This base carries every piece of a 2.2 kg laboratory balance with 0.01 g steps. Coordinates in mm: x right, y rearward from the pan's axis, z up from the bench.

- Load cell: z17, M5 (±6,-44), 3 mm dowels (±9,-49); M3 stop (0,39)
- Lift drive: z16, M3 (-7,-87) (-7,-61), 3 mm dowels (7,-97) (7,-61)
- M3 pillars, guard: (-48,±22,23.5) (43.5,0,27) (±76,0,21.5) (±63,±32,21)
- Main board: z22, M3 (±55,73) (±22.5,97); ports at x,z: jack (40,29.6), D-sub (0,29.9), switch (-34,26.1)
- Vial, 15 mm: (66,-132.5,37), parallel to cell
- Housing, 196 mm wide inside: 3.5 mm screws from below, (±76,-160,28) (±76,60,54)
- M6 levelling wheels, 40 mm: (±84,-126), top z10; 20 mm rubber foot: (0,88,10)
- Hook hole, 16 mm: (0,62), shut from below by a snap-in plug with a 20 mm head

Benches slope 1 degree; hands push 200 N anywhere on the 180 mm pan. Expect spills, 70% ethanol and a 4 mm lock cable. Make 4,000 yearly.

The neighbours need seats at many heights on one stiff floor. Die-cast A380 gives them in one piece, and only seats and holes for screws and dowels are machined. The walls are 3.5 mm and the floor 4 mm, with ribs standing 3 mm above it.

The cell's pad and the vial's pocket are milled in one set-up, so the bubble shows the cell's own level. The pad is hollowed from below to 4 mm. That avoids a thick lump in the casting and lets the screw heads sink in by 2 mm.

Three feet stand on any bench without rocking. A wheel is 230 mm from the rear foot, so 1 degree asks for 230 x tan 1° = 4.0 mm. A recess over each wheel lets it rise 5 mm. A push near a rear corner could tip a tripod, so a peg there ends 3 mm above the bench.

The wheels' M6 threads run through 11 mm of metal. A 4 mm thick lug at the rear has a 10 x 4.5 mm slot for the lock cable.

The die that shapes the lug's top draws upward, so the wall, which leans outward, can't stand there in full. Cut right through down to z41, it would end about 0.9 mm below the housing's lower edge, and what runs down the housing onto the lug could creep in beside the main board. So the notch leaves the inner 2 mm of the wall standing as a lip up to z44, about 2 mm above that edge; elsewhere the wall stands 3.5 mm above it. The lip's outer face leans inward to let the die off, which leaves 1.6 mm at the top.

The part in build123d (millimetres):

```python
"""Base. With stock on its seats, it is the casting before it is drilled."""

from functools import cache
from math import radians, tan
from build123d import *

WALL = 2.5
SKIRT_Z = 17.5
SKIRT = [(-178, SKIRT_Z), (-130, 25), (-94, 30.5), (-57, 35.5), (-20, 39.5), (20, 42), (60, 42.5), (120, 41.5)]  # y, z of its lower edge
COLLAR_TOP = 74
PLATE_SCREWS = [(-76, 0), (76, 0)]
EARTH_L = 50  # length of the brass pillars that earth the steel plate under the pan to the base
EARTH_Z = COLLAR_TOP - WALL - EARTH_L
CASE_SCREWS = [(s * 76, y, z) for y, z in ((-160, 28), (60, 54)) for s in (-1, 1)]  # z: where the housing sits on the base
WELL = (66, -132.5)
WELL_Z = 47
VIAL_H = 8
WELL_LEDGE = 1.5
VIAL_Z, VIAL_SEAT, VIAL_POST_R = WELL_Z - WELL_LEDGE - VIAL_H - 0.5, (15.2, 1.5), 9.5
PCB_T = 1.6
BASE_Z, FLOOR_Z, BASE_WALL, BASE_TOP, LAP = 11, 15, 3.5, 47, 3.5
BASE_LOW = (95.8, -174.8, -192), (88.5, 96.5, 108.5)
BASE_HIGH = (98.5, -178, -212), (95, 98, 111.2)
FEET, FOOT_BOSS_Z = [(-84, -126), (84, -126)], 26
WHEEL_TOP = 10
WHEEL_RISE, WHEEL_ROOM_R = 5, 21.5  # recess over each wheel, so that the front can also be lowered
PEGS, PEG_Z = [(-82.5, 84), (82.5, 84)], 3
REAR_FOOT, REAR_FOOT_H = (0, 88), 10
LUG_X, LUG_W, LUG_END, LUG_Z, LUG_T, LUG_LEAN = -66, 36, 116, 37, 4, 5  # security lug
LIP_INSET, LIP_Z = 2, 44  # lip over the lug, which keeps spills out: inset from BASE_HIGH, which leaves 2 mm of the wall, and top
RIB_X, RIB_Y, RIB_Z = 26, (-112, -44), 18
MAIN_Z = 22
MAIN_TOP = MAIN_Z + PCB_T
MAIN_SCREWS = [(s * x, y) for x, y in ((55, 73), (22.5, 97)) for s in (-1, 1)]
JACK_AT, SERIAL_AT, LOCK_AT = (40, 90.5), (0, 94.3), (-34, 100)
SERIAL_AXIS = 6.3
PORTS = [(JACK_AT[0], 6, 11.5, 13), (SERIAL_AT[0], SERIAL_AXIS, 32, 13.5), (LOCK_AT[0], 2.5, 9, 6)]  # x, height over the board, width, height
PAD_Z, PAD_T, CELL_L, CELL_W, CELL_H, CELL_STEP, CELL_END = 17, 4, 104, 24, 24, 1.5, 16
CELL_SCREW_X = 6
CELL_Z, CELL_SCREW_Y = PAD_Z + CELL_STEP, CELL_L / 2 - CELL_END / 2
CELL_TOP = CELL_Z + CELL_H
CARRIER_Z = CELL_TOP + CELL_STEP
STOP_Y = -46
FLOOR_STOP = (0, 39)
DOWEL_TIGHT = 2.98
DOWEL_X = 9
DOWEL_Y = 49
PAD_Y, PAD_W, PAD_L = -45, 28, 19
HOOK_Y = 62
PLUG_D = 16
COLUMNS = [(-48, -22), (-48, 22)]
COLUMN_Z = 23.5
STOPPER = (43.5, 0)
STOPPER_Z = 27
GUARD_Z = 21
GUARD_SCREWS = [(x, y) for x in (-63, 63) for y in (-32, 32)]
BRACKET_Z = 16
BRACKET_SCREWS, BRACKET_DOWELS = [(-7, -87), (-7, -61)], [(7, -97), (7, -61)]
UP = (Align.CENTER, Align.CENTER, Align.MIN)
CUT, KEEP = Mode.SUBTRACT, Mode.INTERSECT


def post(at, root, tip, r, draft=1.0):
    """A round boss or core pin of radius r at its tip, which widens toward its root."""
    wide = r + abs(tip - root) * tan(radians(draft))
    return Solid.make_cone(wide, r, abs(tip - root), Plane((at[0], at[1], root), z_dir=(0, 0, tip - root)))


def floor_edges(piece, *heights):
    """The edges of the level faces at these heights."""
    return [e for z in heights for floor in piece.faces().filter_by(Plane.XY).filter_by_position(Axis.Z, z - 0.01, z + 0.01) for e in floor.edges()]


def outline(front, rear, z, inset=0.0, corner=1.0):
    """The plan of a housing at height z: straight sides, bowed front and rear."""
    (a, ya, nose), (b, yb, tail) = front, rear
    with BuildSketch(Plane.XY.offset(z), mode=Mode.PRIVATE) as plan:
        with BuildLine():
            bow = ThreePointArc((inset - a, ya + 0.65 * inset), (0, nose + inset), (a - inset, ya + 0.65 * inset))
            stern = ThreePointArc((b - inset, yb - 0.75 * inset), (0, tail - inset), (inset - b, yb - 0.75 * inset))
            Line(bow @ 1, stern @ 0)
            Line(stern @ 1, bow @ 0)
        make_face()
        fillet(plan.vertices(), corner)
    return plan.sketch.face()


@cache
def below_skirt(lift=0.0):
    """All that lies under the top housing's arched edge."""
    with BuildPart(mode=Mode.PRIVATE) as below:
        with BuildSketch(Plane.YZ):
            with BuildLine():
                arch = Spline([(y, z + lift) for y, z in SKIRT])
                Polyline(arch @ 1, (260, SKIRT[-1][1] + lift), (260, -60), (-260, -60), (-260, SKIRT_Z + lift), arch @ 0)
            make_face()
        extrude(amount=180, both=True)
    return below.part


@cache
def base_form(inset=0.0):
    """The base as a full body up to BASE_TOP; with an inset, the room inside it."""
    with BuildPart(mode=Mode.PRIVATE) as form:
        loft([outline(*BASE_LOW, BASE_Z, inset), outline(*BASE_HIGH, BASE_TOP, inset)], ruled=True)
        if inset:
            split(bisect_by=Plane.XY.offset(BASE_Z + inset / BASE_WALL * (FLOOR_Z - BASE_Z)))
    return form.part


@cache
def base_hollows():
    """The screw wells, the vial post's hollow and the recesses in the underside."""
    with BuildPart(mode=Mode.PRIVATE) as hollows:
        add([post(p, BASE_Z - 1, p[2] - 3, 4.2, 1.5) for p in CASE_SCREWS])
        add([post(p, p[2] - 3, p[2], 2, 3) for p in CASE_SCREWS])
        add([post(WELL, BASE_Z - 1, VIAL_Z - 3, VIAL_POST_R - 3, 1.5), post((0, HOOK_Y), BASE_Z - 1, BASE_Z + 1, PLUG_D / 2 + 3, 10)])
        add([post(p, BASE_Z - 1, WHEEL_TOP + WHEEL_RISE, WHEEL_ROOM_R, 5) for p in FEET])
        with BuildSketch(Plane.XY.offset(PAD_Z - PAD_T)):
            with Locations((0, PAD_Y)):
                RectangleRounded(PAD_W - 5, PAD_L - 6, 2)
            with Locations((PLUG_D / 2 + 6, HOOK_Y)):
                RectangleRounded(10, 8, 1.5)  # a nail reaches under the plug's head
        extrude(amount=-3, taper=-10)
    return hollows.part


@cache
def base_ports():
    """Openings in the rear wall for the jack, the serial socket and the lock switch."""
    with BuildPart(mode=Mode.PRIVATE) as ports:
        for x, z, w, h in PORTS:
            with BuildSketch(Plane.XZ.offset(-102)):
                with Locations((x, MAIN_TOP + z)):
                    RectangleRounded(w, h, 1)
            extrude(amount=-48, taper=-3)
    return ports.part


def lug_notch():
    """The gap in the rim over the security lug; its sides lean, since the die's halves shut on each other there."""
    with BuildPart(mode=Mode.PRIVATE) as notch:
        with BuildSketch(Plane.XY.offset(LUG_Z + LUG_T)):
            with Locations((LUG_X, LUG_END - 20)):
                Rectangle(LUG_W, 60, align=(Align.CENTER, Align.MIN))
        extrude(amount=10, taper=-LUG_LEAN)
        # Leaves the lip, whose outer face leans inward, since the die draws upward there
        loft([outline(*BASE_HIGH, z, LIP_INSET + (z - LUG_Z - LUG_T) * tan(radians(2))) for z in (LUG_Z, LIP_Z)], ruled=True, mode=CUT)
    return notch.part


BASE_M3 = [*[(*p, COLUMN_Z) for p in COLUMNS], *[(*p, MAIN_Z) for p in MAIN_SCREWS], *[(*p, GUARD_Z) for p in GUARD_SCREWS], (*STOPPER, STOPPER_Z),
           *[(*p, EARTH_Z) for p in PLATE_SCREWS]]
BASE_M3_DEPTH = 8
CELL_HOLES = {"fixed": [(s * CELL_SCREW_X, -CELL_SCREW_Y, PAD_Z) for s in (-1, 1)], "carrier": [(s * CELL_SCREW_X, CELL_SCREW_Y, CELL_Z) for s in (-1, 1)],
              "stop": [(-CELL_SCREW_X, STOP_Y, CELL_TOP)]}
CELL_DOWELS = {"fixed": [(s * DOWEL_X, -DOWEL_Y, PAD_Z) for s in (-1, 1)], "carrier": [(s * DOWEL_X, DOWEL_Y, CARRIER_Z) for s in (-1, 1)]}
BASE_DOWELS = [*CELL_DOWELS["fixed"], *[(*p, BRACKET_Z) for p in BRACKET_DOWELS]]
stock = 0.0

with BuildPart() as ribs:
    for plane, places in ((Plane.YZ, (-RIB_X, RIB_X)), (Plane.XZ, [-y for y in RIB_Y])):
        with BuildSketch(Plane((0, 0, RIB_Z))):
            with Locations(*[plane.offset(p).origin for p in places]):
                Rectangle(*((2.4, 420) if plane == Plane.YZ else (200, 2.4)))
        extrude(amount=FLOOR_Z - RIB_Z - 1, taper=-4)
    with Locations((0, -CELL_SCREW_Y, RIB_Z)):
        Box(CELL_W + 12, 10, 10, mode=CUT)
    add([post(p, FLOOR_Z - 1, WHEEL_TOP + WHEEL_RISE + BASE_WALL, WHEEL_ROOM_R + 3, 5) for p in FEET])
    add(base_form(BASE_WALL / 2), mode=KEEP)
with BuildPart() as base:
    add(base_form())
    add(base_form(BASE_WALL), mode=CUT)
    add(below_skirt(LAP), mode=KEEP)
    with BuildPart():  # security lug
        with BuildSketch(Plane.XY.offset(LUG_Z + LUG_T)):
            with Locations((LUG_X, LUG_END - 10)):
                RectangleRounded(LUG_W, 20, 2)
            with Locations((LUG_X, LUG_END - 5)):
                SlotOverall(10, 4.5, mode=CUT)
        extrude(amount=-LUG_T, taper=2)
        add(base_form(BASE_WALL / 2), mode=CUT)
    add(lug_notch(), mode=CUT)
    root = FLOOR_Z - 1
    add([ribs.part, *[post(p, root, p[2], 6.8, 1.5) for p in CASE_SCREWS], post(WELL, root, VIAL_Z + VIAL_SEAT[1], VIAL_POST_R, 1.5)])
    add([*[post(p, root, p[2] + stock, 3 - stock * tan(radians(2)), 2) for p in BASE_M3], *[post(p, root, FOOT_BOSS_Z, 6, 2) for p in FEET]])
    add([*[post(p, root, BRACKET_Z + stock, 4, 10) for p in BRACKET_SCREWS + BRACKET_DOWELS], post(FLOOR_STOP, root, PAD_Z, 3.5, 10)])
    add([*[post(p, BASE_Z + 1, PEG_Z, 2.8, 3) for p in PEGS], post(REAR_FOOT, BASE_Z + 1, REAR_FOOT_H, 11, 10)])
    with BuildSketch(Plane.XY.offset(PAD_Z + stock)):
        with Locations((0, PAD_Y)):
            RectangleRounded(PAD_W, PAD_L, 2)
    extrude(amount=root - PAD_Z - stock, taper=-10)
    fillet(floor_edges(base, FLOOR_Z), 0.5)
    add([base_hollows(), base_ports(), post((0, HOOK_Y), FLOOR_Z + 1, BASE_Z + 1, PLUG_D / 2, 2)], mode=CUT)
    if stock:
        add([*[post(p, FOOT_BOSS_Z + 1, BASE_Z - 1, 1.8, 2) for p in FEET], post(WELL, VIAL_Z + 2, VIAL_Z + stock, VIAL_SEAT[0] / 2 - stock, 10)], mode=CUT)
    else:
        with Locations(*BASE_M3):
            Hole(1.5, BASE_M3_DEPTH)
        with Locations((*WELL, VIAL_Z)):  # milled with the cell's pad, and so parallel to it
            Cylinder(VIAL_SEAT[0] / 2, VIAL_H, align=UP, mode=CUT)
        for d, places in ((3, [*BRACKET_SCREWS, FLOOR_STOP]), (6, FEET), (5.5, CELL_HOLES["fixed"]), (DOWEL_TIGHT, BASE_DOWELS)):
            with Locations(*[(*p[:2], BASE_Z) for p in places]):
                Cylinder(d / 2, FOOT_BOSS_Z - BASE_Z, align=UP, mode=CUT)

result = base.part
```
